Please design the trim ring round each bogie pivot of a 1/14 scale tracked dumper. It should look like a bolted bearing flange and keep coarse sand off the pivot bush.

Datum: the outer face of the frame plate, on the pivot axis. The ring stays still on this plate, which has no screw holes for it. The pivot shaft's 8 mm hole in the plate is still empty when the ring goes on. The bush through its middle is 9.7 mm across and rocks 15° each way. The bogie beam rocks with it, its inner face 6.46 mm from the plate. A 4 mm stop pin, parallel to the axis on a radius of 14 mm, swings past with the beam, in a notch in the plate whose inner edge lies at 11.5 mm radius. The ring carries no load, but gets wet and gritty. There are four pivots on a machine, so 800 rings a year.

With no load and a row of tiny bolt heads to show, this is a piece to print in resin: the heads come with it and need no tool. The flat back is glued to the frame plate.

The stop pin's inner edge runs at 12 mm radius, so the flange ends at 11.7 mm. It is 2 mm thick and carries twelve hexagons, 1.3 mm across flats and 0.8 mm high, on a 9.7 mm radius. At the plate's notch the rim overhangs by 0.2 mm, so keep glue off it there.

Nothing on the ring or the plate centres it, and 0.3 mm off centre the flange meets the stop pin. So it is glued over a stepped plug, 7.9 mm across in the plate's shaft hole and 10.8 mm in the ring's bore. That holds it within 0.05 + 0.1 = 0.15 mm, which leaves 0.3 - 0.15 = 0.15 mm to the pin. The plug is an assembly tool, turned from acetal because glue hardly grips it, and is pulled out when the glue has set.

Inside the flange a sleeve of 15 mm outside diameter stands 5.8 mm from the plate. It stops 0.66 mm short of the rocking beam, which keeps out coarse grains without rubbing. The 11 mm bore clears the bush by 0.6 mm all round.

The part in CadQuery (millimetres):

```python
"""Pivot ring."""

import math
import cadquery as cq

# The bore also centres the ring, on a 10.8 mm plug, while it is glued to the frame plate.
ring = (
    cq.Workplane("XY")
    .circle(11.7)
    .extrude(2)
    .faces(">Z")
    .workplane()
    .circle(7.5)
    .extrude(3.8)
    .faces(">Z")
    .workplane()
    .hole(2 * 5.5)
)

# Dummy bolt heads, printed in one piece with the ring.
studs = (
    cq.Workplane("XY")
    .workplane(offset=2)
    .polarArray(9.7, 15, 360, 12, rotate=False)
    .polygon(6, 2 * 1.3 / math.sqrt(3))
    .extrude(0.8)
)

result = ring.union(studs)
```
